An equipment cabinet on castors has two recessed bands round it, each a rectangular frame between a lower and an upper section. This is the member across the front and the back.

- The frame keeps the two sections 25 mm apart.
- The centre lines of the frame's members cross at right angles, 463 mm apart across the cabinet. The corners are seen from outside.
- One M5 screw passes vertically through the front of the lower band, 150 mm to one side of the middle, and clamps a door catch. It has a spacer tube, 8 mm in diameter.
- The lower band carries about 135 kg of cabinet and equipment. The cabinet's side walls bring it down on the band's side members, and touch this member only near its ends. Below, the whole band lies on flat sheet.
- All four members of this length should be one piece.
- 600 a year.

I take 25 mm square steel tube with a 2 mm wall: its height is the gap. The 135 kg comes down on the side members and reaches this one only near its ends, where the flat underside passes it straight on to the sheet below, so it is hardly loaded.

Both ends are mitred at 45°. Butted tubes would show open ends at the corners, while mitres close them and weld into a clean frame. The cuts cross on the centre lines 463 mm apart, which makes the long side 488 and the short side 438.

A screw pulled tight through thin tube would crush it. The 8 mm hole at 150 mm goes through both walls and takes the spacer, which carries the squeeze from face to face. Only one position in the cabinet needs that hole. I drill it in every rail, as a single part number is worth more than three saved holes.

CAD program (CadQuery, mm):

```python
"""Short rail."""

import cadquery as cq

CAB_W = 520
WAIST, WAIST_WALL, WAIST_IN, WAIST_SLEEVE_D = 25, 2, 16, 8
CATCH_X = 150


def square(size, r):
    return cq.Sketch().rect(size, size).vertices().fillet(r)


BOLT_IN = WAIST_IN + WAIST / 2
SHORT_RAIL = CAB_W - 2 * BOLT_IN
length = SHORT_RAIL

bore = cq.Workplane("YZ").placeSketch(square(WAIST - 2 * WAIST_WALL, WAIST_WALL)).extrude(length, both=True)
mitres = [(-length / 2 - WAIST, -WAIST), (length / 2 + WAIST, -WAIST), (length / 2 - WAIST, WAIST), (WAIST - length / 2, WAIST)]

rail = (
    cq.Workplane("YZ")
    .placeSketch(square(WAIST, 2 * WAIST_WALL))
    .extrude(length, both=True)
    .cut(bore)
    .intersect(cq.Workplane("XY").polyline(mitres).close().extrude(WAIST, both=True))
    .cut(cq.Workplane("XY").center(CATCH_X, 0).circle(WAIST_SLEEVE_D / 2).extrude(WAIST, both=True))
)

result = rail
```
